A hand-swung tool turns with a flat steel disc, 10 mm thick, and must stop softly at either end of its swing. The disc has a 13.5 mm hole 120 mm from its axis. Above this hole a polyurethane sleeve, 30 mm outside, 20 inside and 22 long, has to be held upright on the disc. At the end of the swing a fixed brake body pushes it sideways with 2.9 kN, between 4 and 22 mm above the disc. The brake's cylinder passes over it at 28 mm. The sleeve wears and must be replaceable. Forty a year are needed.

The sleeve needs a stiff core and something to keep it from creeping off. I turn a 20 mm post with a 22 mm head: the 1 mm lip holds the sleeve down, and at 2 mm thick the head ends 24 mm above the disc, 4 under the brake's cylinder.

An M12 thread runs right through, for a screw from below the disc. With that screw out, the post comes off and the sleeve slides over its foot. The thread leaves a 4 mm wall. The push acts about 13 mm up, so the foot sees 2,900 × 13 = 38 N m, or 55 N/mm². This is modest, but stops get slammed, and 42CrMo4 gives thread and thin wall a reserve for little money in so small a part.

The model, in FreeCAD:

```python
"""Stop post."""

import FreeCAD as App
import Part
from FreeCAD import Vector

STOP_POST_D = 20
STOP_H = 22
STOP_HEAD = 2
STOP_LIP = 1


def half_section(*corners):
    """The section that is revolved about Z: (radius, z), with a chamfer as third size."""
    points = []
    for before, corner, after in zip(corners[-1:] + corners, corners, corners[1:] + corners[:1]):
        here = Vector(corner[0], 0, corner[1])
        if corner[2:]:
            for other in (before, after):
                direction = Vector(other[0], 0, other[1]) - here
                direction.normalize()
                points.append(here + direction * corner[2])
        else:
            points.append(here)
    return Part.Face(Part.makePolygon(points + points[:1]))


r, head, top = STOP_POST_D / 2, STOP_POST_D / 2 + STOP_LIP, STOP_H + STOP_HEAD
section = half_section((0, 0), (r, 0, 0.5), (r, STOP_H), (head, STOP_H), (head, top, 0.5), (0, top))
post = section.revolve(Vector(0, 0, 0), Vector(0, 0, 1), 360)
post = post.cut(Part.makeCylinder(12 / 2, top + 2, Vector(0, 0, -1)))

result = post.removeSplitter()
Part.show(result)
```
